- Far half of a toy car's gearbox. Children should see the gears but not reach them.
- Datum: the rear axle's axis in the car's middle plane, where the halves meet; x to the tail, y up, depth to the far side.
- Side frame at depth 15, with 8 mm holes at (0, ±10).
- Cross-shaped axle, 7.6 mm across its round-ended ribs, which are 1.8 mm wide, at (0, 0); its gear's hub runs at depth 13.5.
- Two 2 mm steel pins, at (8.9, 9.5) and (13.5, 0), end at depth 13.8 and are held here. Their gears end at depths 11.3 and 7.6.
- Motor along x from x 25.1: 20.1 mm round with flats 15.1 mm apart, and a 6.1 mm front boss.
- A tail cap, 17.8 mm high and out to depth 11.65, leaves through the rear wall. Inside that wall its lug, from x 34.7 to 36, reaches depth 12.95 and keeps it in.
- Its sockets begin at x 35, 11.6 mm above and below the axis.
- Switch parts hang down to y 18.5 ahead of x -5.
- The other half has 4.4 mm screw bosses at (-12, 10.5), (21, 15) and (29, -12.5), reaching 0.8 mm in, for 2.2 mm tapping screws with 4.2 mm heads.
- 45 N on the axle; 50,000 a year.

Translucent ABS lets the child watch the gears, and moulding puts bearings, cradle and pegs into one piece.

The outline steps round its neighbours: 15.5 mm high under the switch, 20 mm over the middle gear, and only 11 mm above and below the axis behind x 34, where the sockets begin. Walls are 1.3 mm.

The shell is 14.95 mm deep, so it slips between the frames. Two slit pegs plug into the far one. The axle runs in a 7.72 mm bore through the wall. At worst a single rib bears on it: 45 N / (1.8 × 1.3 mm) = 19 MPa, about half of the 40 MPa or so at which ABS yields.

Bosses rise from the floor to just short of each gear and serve as its end stop. Their 1.98 mm bores grip the steel pins. Two cross walls cradle the motor, the front one with a hole for its boss.

Screw towers reach up to the joint. Wells from outside sink the heads and leave a 1.4 mm seat, and a shallow recess on top of each tower locates the other half's boss.

The model, in FreeCAD:

```python
"""Far shell. The origin is the brief's datum, but z runs to the near side: a depth is a negative z."""

import math
import FreeCAD as App
import Part
from FreeCAD import Vector

GRID = 10
DRAFT = 0.6
HOLE = 8
SLOPE = math.tan(math.radians(DRAFT))
HOLE_LAND = 2.4
RING_AT = 3.8
PEG_RING = HOLE + 0.2
FIXED_PEG, FIXED_SLIT = HOLE + 0.05, 4.6  # shank and slit's depth of a peg that is moulded on a wall
PEG_BORE = 5.4
PEG_LENGTH = 4.8
PEG_LEAD = 0.4
PEG_RAMP = 15
COLLAR = 8.6  # length of the cut that slits a peg
SLIT = (1.2, 3.6)  # the first is a peg's slit's width; the second isn't used here
CROSS = 7.6
WELD_RIDGE = (0.5, 0.3)  # wide, high: the energy director of the ultrasonic weld between the tail cap and its cover
WELD_FILM = WELD_RIDGE[1] / 2  # the gap that its melt fills
MODULE = 0.5
PINION_TEETH = 10
MIDDLE_TEETH = 32
OUTPUT_TEETH = 42
CROWN_X = 13.5
OUTPUT_SPAN, MIDDLE_SPAN = (MODULE * (PINION_TEETH + teeth) / 2 for teeth in (OUTPUT_TEETH, MIDDLE_TEETH))
MIDDLE_ANGLE = math.degrees(math.acos((OUTPUT_SPAN**2 + CROWN_X**2 - MIDDLE_SPAN**2) / (2 * OUTPUT_SPAN * CROWN_X)))
MIDDLE_AT = (OUTPUT_SPAN * math.cos(math.radians(MIDDLE_ANGLE)), OUTPUT_SPAN * math.sin(math.radians(MIDDLE_ANGLE)))
MIDDLE_Z = (-11.3, -7.4, -5.3)  # pinion, wheel
CROWN_Z = (-7.6, -4.5, -3.25, -2.2, 2)  # pinion, disc, teeth, hub
GEAR_PIN = 2
GEAR_PIN_Z = -13.8
END_FLOAT, THRUST_GAP = 0.15, 0.05  # the mesh pushes the crown gear against its far boss
MOTOR_X = CROWN_X + 11.6
MOTOR_D = 20.1
MOTOR_FLATS = 15.1
MOTOR_BOSS = 6.1
SHELL_HALF, SHELL_WALL, SHELL_CORNER = 14.95, 1.3, 5
SHELL_FRONT, SHELL_REAR, SHELL_LOW, SHELL_CHIN, SHELL_BROW, SHELL_TOP, SHELL_DECK, SHELL_HUMP = -17, 37.6, -17.5, -5, 15.5, 20, 11, 26
SHELL_HEEL = 34  # behind it the shells step in for the lower socket
SHELL_PROFILE = [  # x, y, corner radius
    (SHELL_FRONT, SHELL_CHIN, 2), (0, SHELL_LOW, 5), (SHELL_HEEL, SHELL_LOW, SHELL_CORNER), (SHELL_HEEL, -SHELL_DECK, 1), (SHELL_REAR, -SHELL_DECK, 2), (SHELL_REAR, SHELL_DECK, 2),
    (SHELL_HUMP, SHELL_DECK, 1), (SHELL_HUMP, SHELL_TOP, SHELL_CORNER), (3, SHELL_TOP, 5), (-1.5, SHELL_BROW, 2), (SHELL_FRONT, SHELL_BROW, SHELL_CORNER)]
SCREWS = [(SHELL_FRONT + SHELL_CORNER, SHELL_BROW - SHELL_CORNER), (SHELL_HUMP - SHELL_CORNER, SHELL_TOP - SHELL_CORNER), (SHELL_HEEL - SHELL_CORNER, SHELL_LOW + SHELL_CORNER)]
SCREW = 2.2
SCREW_HEAD = (4.2, 1.8)
SCREW_SEAT = 1.4
SCREW_SPIGOT = 0.8
SCREW_BOSS, SCREW_TOWER, PIN_BOSS = 4.4, 8.2, (4.2, 4.8)
AXLE_BORE = CROSS + 0.12
CRADLE_X = 27.5
TAIL_WALL = 1.35
TAIL_SEAM = -10.3
TAIL_COVER = 1.2

X, Z = Vector(1, 0, 0), Vector(0, 0, 1)


def outline(z, inset):
    """The shell's profile at a height, moved inward by the inset; the corners' arcs keep their centres."""
    corners = []
    count = len(SHELL_PROFILE)
    for i, (x, y, radius) in enumerate(SHELL_PROFILE):
        before, after = SHELL_PROFILE[i - 1], SHELL_PROFILE[(i + 1) % count]
        n1 = Vector(before[1] - y, x - before[0], 0).normalize()  # inward normals of the two sides
        n2 = Vector(y - after[1], after[0] - x, 0).normalize()
        turn = math.copysign(1, n1.cross(n2).z)  # -1 at a hollow corner
        centre = Vector(x, y, z) + (n1 + n2) * (turn * radius / (1 + n1.dot(n2)))
        reach = -turn * (radius - turn * inset)
        middle = (n1 + n2).normalize()
        corners.append((centre + n1 * reach, centre + middle * reach, centre + n2 * reach))
    edges = []
    for i, (start, middle, end) in enumerate(corners):
        edges.append(Part.Arc(start, middle, end).toShape())
        edges.append(Part.LineSegment(end, corners[(i + 1) % count][0]).toShape())
    return Part.Wire(edges)


def drafted_profile(inset, height):
    return Part.makeLoft([outline(0, inset), outline(height, inset + abs(height) * SLOPE)], True, True)


def drafted_patch(xs, ys, z, height, slope=SLOPE):
    """A block whose walls lean in as they go from z; they lean out if the slope is negative."""
    wires = []
    for level, d in ((z, 0), (z + height, abs(height) * slope)):
        points = [(xs[0] + d, ys[0] + d), (xs[1] - d, ys[0] + d), (xs[1] - d, ys[1] - d), (xs[0] + d, ys[1] - d)]
        wires.append(Part.makePolygon([Vector(x, y, level) for x, y in points + points[:1]]))
    return Part.makeLoft(wires, True, True)


def drafted_disc(diameter, at, z, height):
    r = diameter / 2
    return Part.makeCone(r, r - abs(height) * SLOPE, abs(height), Vector(at[0], at[1], z), Z * math.copysign(1, height))


def disc(diameter, at, z, depth):
    """A cylinder that goes down from z."""
    return Part.makeCylinder(diameter / 2, depth, Vector(at[0], at[1], z - depth))


def about(half):
    return -half, half


def peg_tip(shank):
    ring = PEG_RING / 2
    return [(shank / 2, RING_AT), (ring, RING_AT + 0.25), (ring, PEG_LENGTH - PEG_LEAD), (ring - PEG_LEAD * math.tan(math.radians(PEG_RAMP)), PEG_LENGTH)]


def make_peg(y):
    """A hollow peg that stands on the shell's outer face, slit and ringed."""
    r = FIXED_PEG / 2
    profile = [(0, -0.3), (r + (HOLE_LAND + 0.3) * SLOPE, -0.3), (r, HOLE_LAND), *peg_tip(FIXED_PEG), (0, PEG_LENGTH), (0, -0.3)]
    wire = Part.makePolygon([Vector(0, y + radius, -SHELL_HALF - height) for radius, height in profile])
    peg = Part.Face(wire).revolve(Vector(0, y, 0), Z, 360)
    tip = -SHELL_HALF - PEG_LENGTH
    peg = peg.cut(drafted_disc(PEG_BORE, (0, y), tip, PEG_LENGTH))
    return peg.cut(drafted_patch(about(SLIT[0] / 2), (y - COLLAR / 2, y + COLLAR / 2), tip, FIXED_SLIT))


def can_section(x, length, across, flats):
    """A cylinder along the motor with two flats, which lean in from z = 0 toward either side."""
    drop = across * SLOPE
    half = [(across, flats / 2 - drop), (0, flats / 2), (-across, flats / 2 - drop)]
    points = [Vector(x, side * y, side * z) for side in (1, -1) for z, y in half]
    prism = Part.Face(Part.makePolygon(points + points[:1])).extrude(X * length)
    return Part.makeCylinder(across / 2, length, Vector(x, 0, 0), X).common(prism)


deep = SHELL_HALF - SHELL_WALL
room = drafted_profile(SHELL_WALL, -deep)
for x in (MOTOR_X - SHELL_WALL - MOTOR_D / 2 * SLOPE, CRADLE_X):  # cross walls that cradle the motor
    room = room.cut(drafted_patch((x, x + SHELL_WALL), (SHELL_LOW, SHELL_DECK + SHELL_WALL), 0, -deep, -SLOPE))
shell = drafted_profile(0, -SHELL_HALF).cut(room)

shell = shell.cut(Part.makeCylinder((MOTOR_BOSS + 0.2) / 2, SHELL_WALL + 0.4, Vector(MOTOR_X - SHELL_WALL - 0.4, 0, 0), X))
shell = shell.cut(can_section(CRADLE_X - 0.4, SHELL_WALL + 0.8, MOTOR_D + 0.1, MOTOR_FLATS + 0.2))

# Where the tail cap passes through the rear wall
high = MOTOR_FLATS + 2 * TAIL_WALL + 0.1
shell = shell.cut(drafted_patch((SHELL_REAR - SHELL_WALL - 0.3, SHELL_REAR + 2), about(high / 2), 0, TAIL_SEAM - WELD_FILM - TAIL_COVER - 0.1))

shell = shell.cut(disc(AXLE_BORE, (0, 0), -deep, SHELL_WALL))
for y in about(GRID):
    shell = shell.fuse(make_peg(y))

for at, z in ((MIDDLE_AT, MIDDLE_Z[0] - END_FLOAT), ((CROWN_X, 0), CROWN_Z[0] - THRUST_GAP)):
    shell = shell.fuse(drafted_disc(PIN_BOSS[0], at, -deep, z + deep))
    shell = shell.cut(disc(GEAR_PIN - 0.02, at, z, z - GEAR_PIN_Z))

for at in SCREWS:
    shell = shell.fuse(drafted_disc(SCREW_TOWER, at, -deep, deep))
shell = shell.removeSplitter()
seat = -SCREW_SPIGOT - SCREW_SEAT
for at in SCREWS:
    shell = shell.cut(drafted_disc(SCREW_HEAD[0] + 0.8, at, -SHELL_HALF, SHELL_HALF + seat))
    shell = shell.cut(disc(SCREW + 0.2, at, 0, -seat))
    shell = shell.cut(disc(SCREW_BOSS + 0.1, at, 0, SCREW_SPIGOT))  # locates the near shell's bosses

result = shell.removeSplitter()
Part.show(result)
```
